- Upper body of a pool robot; carries lid, hood and handle. 30,000 a year; sun, chlorinated water.
- Datum: floor, centreline, midway between axles; x right, y forward, z up (mm).
- Chassis: seam at z 104, falling to 83 behind y −152; four 7.4 bosses at x ±136, y −118 and 76; at the tail a lip, 258 wide and 2.2 high, stands inside the shell.
- Sealed box in the chassis: on each side a snout of 26 at y 49.5, z 81 lies in a notch of the chassis's wall, open up to the seam; the shell shuts it.
- Tracks: x 145.5 to 180, tips 81.8 round axles at y ±97, z 81.
- Basket, 253 x 121, lifts out at y −76.
- Pump at y 40 needs a way of radius 47; towers of 22 at (−99, 48) and 30 at (97, 52).
- Deck at z 192: hood joins at (±64, 21), (±108, 84); handle at x ±52, y 95 and 113.
- Lid: 5 mm hinge pins at y 28, z 216, x ±113 and ±123; latch hooks under an edge at y −139.5, z 183.6, behind a finger window 64 wide that reaches down to z 188. Arms 6 thick at x ±118 dip through the deck between y −14 and 50. A split of 1.2, from y −10.2 to −9, parts lid and hood.
- Sonar waist of 16 at the nose, z 104.
- Handle pulls forward with 160 N. Pump water must go through the basket.

Sun and a large visible surface point to ASA, moulded with walls of about 3.5 mm; those behind the tracks taper from 4.2 mm under the deck to 2.4 mm at the seam. The core forms the inside and both wheel arches. The arches have a radius of 88.5 mm, which leaves 6.7 mm over the track tips for grit.

The 160 N pull acts about 95 mm above the seam. Sockets 2.5 mm deep slip over the chassis bosses and share the shear with the screws. Each rear screw also sees about 160 x 95/194/2 = 39 N of tension. The screws sit in deep wells with 2.5 mm floors.

The basket's opening is 254 x 128 mm. Ahead of it a 3.2 mm bulkhead rises from the deck under the split between lid and hood. A bare rim wouldn't shut the split: slits of 0.25 mm under lid and hood and the two 13 mm notches for the lid's arms would leave about 2 x 0.25 x 310 + 2 x 13 x 1.2 = 186 mm², through which the pump would draw water past the basket. So the rim keeps 1.6 to 2 mm from the inside of lid and hood, at the steep sides too, and carries a self-adhesive strip of soft closed-cell EPDM foam, 5 x 3 mm, which they squeeze by 1 mm or more. The strip comes in three lengths, 310 mm in all, and its ends meet the deck. The bulkhead is centred under the split, since draft thins its rim to 2.5 mm at the top, and it has to back the strip under both lid and hood. The notches' 31 mm² stay open, and still let some water past the basket. The hinge cradles are open at the top, so the lid can be laid in before the hood shuts them. The latch's strike is relieved behind its edge, so that the hook bears on the edge itself.

The part in FreeCAD (millimetres):

```python
"""Shell."""

import math
import FreeCAD as App
import Part
from FreeCAD import Vector

SIDES = (-1, 1)
SHELL_WALL = 3.5
DRAFT = 0.6
LEAN = math.tan(math.radians(DRAFT))
X, Y, Z = Vector(1, 0, 0), Vector(0, 1, 0), Vector(0, 0, 1)
PILOT = 2.8
CLEAR = 3.9
BOSS = 7.4
LARGE_PILOT = 3.4
LARGE_BOSS = 9
WELL = 8  # bore of a well that sinks a screw's head
WELL_FLOOR = 2.5
AXLE_Y = 97
AXLE_Z = 81
MODULE = 1.5
HUB_TEETH = 46
SMALL_TEETH = 17
MESH = MODULE * (HUB_TEETH + SMALL_TEETH) / 2
PINION = (AXLE_Y - MESH - 0.25, AXLE_Z)  # (y, z) of the sealed box's snouts
HALF_W = 144
TAIL_R, BAND_R, BAND_X = 70.5, 73.5, 131
TAIL_Z = 83  # seam across the tail
SEAM_Z, SEAM_STEP = 104, (-152, -140)  # seam of the sides and nose
NOSE_Y = 167
SHELL_SCREWS = [(s * 136, y) for s in SIDES for y in (-118, 76)]
SONAR_D = 16
SHELL_ROWS = [(81, 180, -167.5, 168, 35, 64, 0), (109, 177, -166, 166.5, 35, 64, 0.5), (137, 172, -162, 160.5, 35, 64, 1.2), (165, 166, -155.5, 147, 36, 62, 2), (192, 157, -148, 129, 35, 52, 2.5)]
FENDER_PLAN = [(140, -162), (148, -149.5), (160, -128), (168, -106), (170.3, -80), (170.3, 70), (166, 102), (155, 127), (140, 150)]
SHELL_X, FENDER_R, FENDER_T = 143, 88.5, 3.5
TAIL_BLEND = [(0, 169, 159.4, 11), (12, 164.5, 154.5, 10), (24, 156.5, 146.5, 7), (36, 147, 140, 1.5)]
NOSE_BLEND = [(0, 166.5, 156, 10), (12, 160, 147.5, 8), (24, 150.5, 142, 2)]
SIDE_BLEND = (0, 169.7, 159.5, 11)
DECK_Z = 192
LID_ROWS = [(DECK_Z, 155, -147.6, 128, 35, 51, 2.5), (208.4, 151, -141, 120, 35, 50, 2.5), (218.5, 141.5, -124, 105, 35, 46, 2.5)]
CROWN_ROWS = [LID_ROWS[-1], (224.3, 128, -107, 98, 36, 44, 2.5), (228.3, 105, -80, 89, 36, 42, 2), (230, 68, -46, 80, 30, 34, 1.5)]
OPENING_X, OPENING_Y = 127, (-139.5, -11.6)
SPLIT_Y, SPLIT_GAP = -9, 1.2
BULKHEAD, FOAM_GAP = 3.2, 1.75  # the gap over its rim takes a strip of soft foam, 5 x 3
WINDOW_W, WINDOW_TOP, WINDOW_SILL, STRIKE_Z = 64, 205.5, 188, 183.6
HINGE = (28, 216)
HINGE_X = 118
HINGE_PIN = 5
ARM_T = 6
HOOD_SCREWS = [(s * x, y) for s in SIDES for x, y in ((64, 21), (108, 84))]
HANDLE_X = 52
HANDLE_SCREW_Y = (95, 113)
PUMP_Y = 40
INTAKE_R = 47.2
PORT_AT = (-99, 48)
PORT_THREAD = 20
BUTTON_AT = (97, 52)
BUTTON_D = 26.6
SNOUT_D = 26
CRADLE_FLARE = 1


def rod(at, d, length, way=Z):
    return Part.makeCylinder(d / 2, length, Vector(*at), way)


def peg(at, d, length, way=Z):
    """A boss or core pin with draft: it starts at `at`, and is d across at its tip."""
    return Part.makeCone(d / 2 + length * LEAN, d / 2, length, Vector(*at), way)


def pilot_hole(at, d, depth, way=Z):
    """A cored hole for a thread-forming screw, d across at half its depth."""
    return peg(at, d - depth * LEAN, depth, way)


def slab(xs, ys, zs):
    low = [min(pair) for pair in (xs, ys, zs)]
    return Part.makeBox(*(abs(b - a) for a, b in (xs, ys, zs)), Vector(*low))


def span(middle, size):
    return middle - size / 2, middle + size / 2


def pad(us, vs, root, tip):
    """A block with draft, us by vs at its root, that narrows to its tip."""
    u, v, height = abs(us[1] - us[0]) / 2, abs(vs[1] - vs[0]) / 2, abs(tip - root)
    less = height * LEAN
    block = Part.makeWedge(-u, 0, -v, less - v, less - u, u, height, v, v - less, u - less)
    block.Placement = App.Placement(Vector(sum(us) / 2, sum(vs) / 2, root), App.Rotation(X, 90 if tip > root else -90))
    return block


def polygon(points):
    return Part.Face(Part.makePolygon(points + points[:1]))


def bezier(points):
    curve = Part.BezierCurve()
    curve.setPoles([Vector(*p) for p in points])
    return curve.toShape()


def spline(points, start, end):
    curve = Part.BSplineCurve()
    curve.interpolate(Points=points, InitialTangent=start, FinalTangent=end)
    return curve.toShape()


def loft(wires, ruled=False):
    return Part.makeLoft(wires, True, ruled, False, 8)


def across(points, xs):
    """A prism across the robot, from its side view (y, z)."""
    return polygon([Vector(xs[0], y, z) for y, z in points]).extrude(X * (xs[1] - xs[0]))


def along(points, ys):
    """A prism along the robot, from its end view (x, z)."""
    return polygon([Vector(x, ys[0], z) for x, z in points]).extrude(Y * (ys[1] - ys[0]))


def turned(points):
    """A solid of revolution about Z, from its half section (r, z)."""
    return polygon([Vector(r, 0, z) for r, z in points]).revolve(Vector(0, 0, 0), Z, 360)


def plan(z, half, tail, nose, corner_x, corner_y, bow):
    """The body's outline at one height: bowed tail and nose, straight sides, and corners that sweep out to them."""
    x = half - corner_x
    edges = []
    for end, inward in ((tail, 1), (nose, -1)):
        edges.append(bezier([(-x, end + inward * bow, z), (0, end - inward * bow, z), (x, end + inward * bow, z)]))
        for s in SIDES:
            knee = (s * (x + 0.42 * corner_x), end + inward * bow * (1 + 0.84 * corner_x / x), z)
            edges.append(bezier([(s * x, end + inward * bow, z), knee, (s * half, end + inward * 0.6 * corner_y, z), (s * half, end + inward * corner_y, z)]))
    sides = [Part.makeLine(Vector(s * half, tail + corner_y, z), Vector(s * half, nose - corner_y, z)) for s in SIDES]
    return Part.Wire([edges[0], edges[2], sides[1], edges[5], edges[3], edges[4], sides[0], edges[1]])


def inset(row, by, drop=0, nose=1):
    z, half, tail, front, corner_x, corner_y, bow = row
    return (z - drop, half - by, tail + by, front - by * nose, corner_x - by, corner_y - by, bow)


def hull(rows, ruled=False):
    return loft([plan(*row) for row in rows], ruled)


def shell_room(wall):
    """The inside of the shell. Its wall grows across the nose, which leans most."""
    inside = hull([inset(row, wall, 2 if k == 0 else 0, 1 + 0.05 * k) for k, row in enumerate(SHELL_ROWS)])
    return inside.common(slab((-200, 200), (-200, 200), (0, DECK_Z - wall)))


def dome(wall=0):
    """Lid and hood as one body; with a wall, the room under them."""
    lower = [inset(row, wall * by, wall * drop) for row, (by, drop) in zip(LID_ROWS, ((1.15, 0.3), (0.9, 0.55), (0.45, 0.88)))]
    crown = [lower[-1], *(inset(row, wall * by, wall * drop) for row, (by, drop) in zip(CROWN_ROWS[1:], ((0.3, 0.95), (0.1, 1), (0, 1))))]
    return hull(lower, True).fuse(hull(crown))


def stadium(r, xs):
    """What lies within r of the line between the axles."""
    x, low, high = min(xs), AXLE_Z - r, AXLE_Z + r
    outline = Part.Wire([
        Part.makeLine(Vector(x, -AXLE_Y, low), Vector(x, AXLE_Y, low)),
        Part.Arc(Vector(x, AXLE_Y, low), Vector(x, AXLE_Y + r, AXLE_Z), Vector(x, AXLE_Y, high)).toShape(),
        Part.makeLine(Vector(x, AXLE_Y, high), Vector(x, -AXLE_Y, high)),
        Part.Arc(Vector(x, -AXLE_Y, high), Vector(x, -AXLE_Y - r, AXLE_Z), Vector(x, -AXLE_Y, low)).toShape(),
    ])
    return Part.Face(outline).extrude(X * abs(xs[1] - xs[0]))


def outboard(s, x, lean):
    """All that lies outboard of a side wall's face, which is at x at axle height."""
    return along([(s * (x - lean * AXLE_Z), 0), (s * 260, 0), (s * 260, 260), (s * (x + lean * (260 - AXLE_Z)), 260)], (-260, 260))


def wheel_arch(s, r=FENDER_R):
    return stadium(r, (s * 100, s * 250)).common(outboard(s, SHELL_X, LEAN))


def fender(s):
    """The flared lip over a track."""
    outlines = []
    for z, less in ((125, -0.8), (180, 0.3)):
        tail, nose = ([Vector(s * (x - less), y, z) for x, y in FENDER_PLAN if y * way > 0] for way in SIDES)
        curves = [spline(tail, Vector(s * 0.55, 0.83, 0), Y), Part.makeLine(tail[-1], nose[0]), spline(nose, Y, Vector(-s * 0.58, 0.81, 0)), Part.makeLine(nose[-1], tail[0])]
        outlines.append(Part.Wire(curves))
    return loft(outlines, True).common(wheel_arch(s, FENDER_R + FENDER_T))


def fender_blend(s, wall=0):
    """The hollow flare between a fender and the shell's side; with a wall, the room under its straight part."""
    stations = [(-AXLE_Y, -angle, *rest) for angle, *rest in reversed(TAIL_BLEND)] + [(k * AXLE_Y / 5, *SIDE_BLEND) for k in range(-4, 5)] + [(AXLE_Y, *row) for row in NOSE_BLEND]
    top, sections = FENDER_R + FENDER_T, []
    for y, angle, tip, root, rise in stations:
        if wall and angle:
            continue
        curve = [(tip - 0.3 * wall, top - 0.3 - wall), (0.55 * root + 0.45 * tip - 0.7 * wall, top + 0.15 * rise - 0.8 * wall), (root - 1.1 * wall, top + rise - 0.3 * wall)]
        back = [curve[-1], (curve[-1][0] - 1.5, curve[-1][1]), (curve[-1][0] - 1.5, top - 2 - wall), (curve[0][0], top - 2 - wall), curve[0]]
        place = App.Placement(Vector(0, y, AXLE_Z), App.Rotation(X, -angle))
        curve, back = ([place.multVec(Vector(s * x, 0, r)) for x, r in points] for points in (curve, back))
        sections.append(Part.Wire([bezier(curve), *(Part.makeLine(a, b) for a, b in zip(back, back[1:]))]))
    return loft(sections)


def under_seam():
    """All that lies below the seam between chassis and shell."""
    return across([(-260, -60), (260, -60), (260, SEAM_Z), (SEAM_STEP[1], SEAM_Z), (SEAM_STEP[0], TAIL_Z), (-260, TAIL_Z)], (-260, 260))


def rounded_rectangle(y, middle, width, height, r):
    """An upright outline at y, centred on x = 0 and z = middle."""
    arcs = []
    for k, (i, j) in enumerate(((1, 1), (-1, 1), (-1, -1), (1, -1))):
        x, z = i * (width / 2 - r), middle + j * (height / 2 - r)
        angles = [math.radians(90 * k + turn) for turn in (0, 45, 90)]
        arcs.append([Vector(x + r * math.cos(a), y, z + r * math.sin(a)) for a in angles])
    edges = []
    for arc, following in zip(arcs, arcs[1:] + arcs[:1]):
        edges += [Part.Arc(*arc).toShape(), Part.makeLine(arc[2], following[0])]
    return Part.Wire(edges)


def latch_window():
    """The finger window across lid and shell, with its bevelled border."""
    middle, height = (WINDOW_TOP + WINDOW_SILL) / 2, WINDOW_TOP - WINDOW_SILL
    outlines = []
    for y, more, low in ((-152, 4.2, 4.6), (-143, 0.6, 0.6), (OPENING_Y[0] + 3, 0, 0)):
        outlines.append(rounded_rectangle(y, middle + (more - low) / 2, WINDOW_W + 1.3 * more, height + more + low, 3.5 + more))
    return loft(outlines, True)


def shell_pilots():
    """Sockets that slip over the chassis's four bosses, and tongues that shut its cradles over the snouts of the box."""
    pilots = []
    socket = turned([(BOSS / 2 + 0.2, 0), (BOSS / 2 + 0.25, -1.8), (BOSS / 2 + 0.9, -2.5), (WELL / 2 + 1.6, -2.5), (WELL / 2 + 1.7, 0)])
    between = slab(span(0, 2 * SHELL_SCREWS[-1][0] + 6), (-200, 200), (0, SEAM_Z))
    for x, y in SHELL_SCREWS:
        pilots.append(socket.translated(Vector(x, y, SEAM_Z)).common(between))
    for s in SIDES:
        xs = (s * (SHELL_X - 1.9), s * SHELL_X)
        tongue = cradle(0, xs).common(slab(xs, (0, 100), (PINION[1] + SNOUT_D / 4, SEAM_Z)))
        pilots.append(tongue.cut(rod((0, *PINION), SNOUT_D + 1, 200, X * s)))
    return pilots


def deck_openings():
    """The basket's well, and the ways through the deck for pump, towers and hinge arms."""
    low, height = DECK_Z - SHELL_WALL - 0.5, SHELL_WALL + 1
    well = slab((-OPENING_X, OPENING_X), OPENING_Y, (low, low + height))
    corners = [e for e in well.Edges if e.BoundBox.ZLength > 1 and e.CenterOfMass.y < OPENING_Y[0] + 0.1]
    well = well.makeFillet(18, corners)
    ways = [
        rod((0, PUMP_Y, low), 2 * INTAKE_R, height),
        rod((*PORT_AT, low), PORT_THREAD + 5, height),
        rod((*BUTTON_AT, low), BUTTON_D + 5.8, height),
    ]
    ways += [slab(span(s * HINGE_X, ARM_T + 0.8), span(HINGE[0] - 9, 70), (low, low + height)) for s in SIDES]
    return well.fuse(ways).removeSplitter()


def bulkhead():
    """Centred under the split between lid and hood, set back from both for a strip of foam, and notched for the lid's arms."""
    wall = pad((-160, 160), span(SPLIT_Y - SPLIT_GAP / 2, BULKHEAD), DECK_Z, 232)
    wall = wall.cut([pad(span(s * HINGE_X, 13), span(SPLIT_Y, 10), 240, DECK_Z - 1) for s in SIDES])
    return wall.common(dome(SHELL_WALL + FOAM_GAP))


def cradle(play, xs):
    """The notch in the chassis's side wall into which a snout of the sealed box drops; with no play, the outline of the tongue that shuts it."""
    (y, z), r = PINION, SNOUT_D / 2 + play
    x = min(xs)
    points = [Vector(x, y - r, z - 0.3), Vector(x, y - r - CRADLE_FLARE, SEAM_Z + 1), Vector(x, y + r + CRADLE_FLARE, SEAM_Z + 1), Vector(x, y + r, z - 0.3)]
    edges = [Part.makeLine(a, b) for a, b in zip(points, points[1:])]
    edges.append(Part.Arc(points[-1], Vector(x, y, z - 0.3 - r), points[0]).toShape())
    return Part.Face(Part.Wire(edges)).extrude(X * abs(xs[1] - xs[0]))


top, tail = DECK_Z, -AXLE_Y - TAIL_R

room = shell_room(SHELL_WALL)
room = room.fuse([fender_blend(s, SHELL_WALL) for s in SIDES])
room = room.cut([outboard(s, SHELL_X - 1.9, -LEAN).cut(outboard(s, SHELL_X, LEAN)) for s in SIDES])  # side walls behind the tracks
room = room.cut(pad(span(0, WINDOW_W + 8), (-160, OPENING_Y[0]), top, STRIKE_Z))  # sill of the window, and the latch's strike
for x, y in SHELL_SCREWS:
    room = room.cut(peg((x, y, top), WELL + 3.6, top - SEAM_Z, -Z))
    room = room.cut(pad((x, math.copysign(SHELL_X + 0.4, x)), span(y, 9), top, SEAM_Z))
room = room.cut([peg((x, y, top), BOSS, 14, -Z) for x, y in HOOD_SCREWS])
room = room.cut([peg((s * HANDLE_X, y, top), LARGE_BOSS, 15, -Z) for s in SIDES for y in HANDLE_SCREW_Y])

shell = hull(SHELL_ROWS)
shell = shell.fuse([fender(s) for s in SIDES])
shell = shell.fuse([fender_blend(s) for s in SIDES])
shell = shell.cut([wheel_arch(s) for s in SIDES])
shell = shell.cut(room)
for s in SIDES:  # the ends of the tail's bands, each with two ribs
    shell = shell.fuse(pad((s * BAND_X, s * (HALF_W - 0.2)), (-AXLE_Y - BAND_R, tail + 1.5), TAIL_Z, TAIL_Z + 4))
    for x in (BAND_X + 1.2, HALF_W - 2.8):
        rib = across([(-AXLE_Y - BAND_R + 0.3, TAIL_Z + 3), (tail + 1.5, TAIL_Z + 3), (tail + 1.5, TAIL_Z + 13.5), (tail - 0.8, TAIL_Z + 13.5)], span(s * x, 3))
        shell = shell.fuse(rib.common(pad(span(s * x, 1.9), (-180, -160), TAIL_Z, TAIL_Z + 14)))
shell = shell.cut(under_seam())
shell = shell.fuse(along([(-14, TAIL_Z), (-11, TAIL_Z - 3), (11, TAIL_Z - 3), (14, TAIL_Z), (14, TAIL_Z + 2), (-14, TAIL_Z + 2)], (tail - 2, tail - 0.1)))  # tab over the seam
shell = shell.fuse(slab(span(0, 28), (tail - 1, tail + 1), (TAIL_Z, TAIL_Z + 2)))
shell = shell.cut(pad(span(0, 2 * BAND_X - 3), (tail + 1.5, tail + 8), TAIL_Z - 1, TAIL_Z + 2.4))  # rebate for the chassis's lip
shell = shell.cut(latch_window())
shell = shell.cut(pad(span(0, 23), (-150, OPENING_Y[0] + 1), top + 1, WINDOW_SILL - 2))
shell = shell.cut(rod((0, NOSE_Y - 8, SEAM_Z), SONAR_D, 12, Y))
shell = shell.fuse(shell_pilots())
shell = shell.cut(across([(OPENING_Y[0], STRIKE_Z), (OPENING_Y[0] - 3, STRIKE_Z + 0.4), (OPENING_Y[0] - 3, STRIKE_Z - 1)], span(0, 23)))  # the barb bears on the strike's edge
shell = shell.cut(deck_openings())
shell = shell.fuse(bulkhead())
for s in SIDES:
    for x in span(s * HINGE_X, ARM_T + 4.6):  # cradles of the lid's hinge
        shell = shell.fuse(pad(span(x, 4), span(HINGE[0], 13), top - 1, HINGE[1] + 1))
        shell = shell.cut([rod((x - 3, *HINGE), HINGE_PIN + 0.3, 6, X), slab(span(x, 6), span(HINGE[0], HINGE_PIN + 0.3), (HINGE[1], HINGE[1] + 5))])
for x, y in SHELL_SCREWS:
    shell = shell.cut([peg((x, y, top + 1), WELL, top + 1 - SEAM_Z - WELL_FLOOR, -Z), rod((x, y, SEAM_Z - 1), CLEAR, 5)])
shell = shell.cut([pilot_hole((x, y, top), PILOT, 12, -Z) for x, y in HOOD_SCREWS])
shell = shell.cut([pilot_hole((s * HANDLE_X, y, top), LARGE_PILOT, 13, -Z) for s in SIDES for y in HANDLE_SCREW_Y])

result = shell.removeSplitter()
Part.show(result)
```
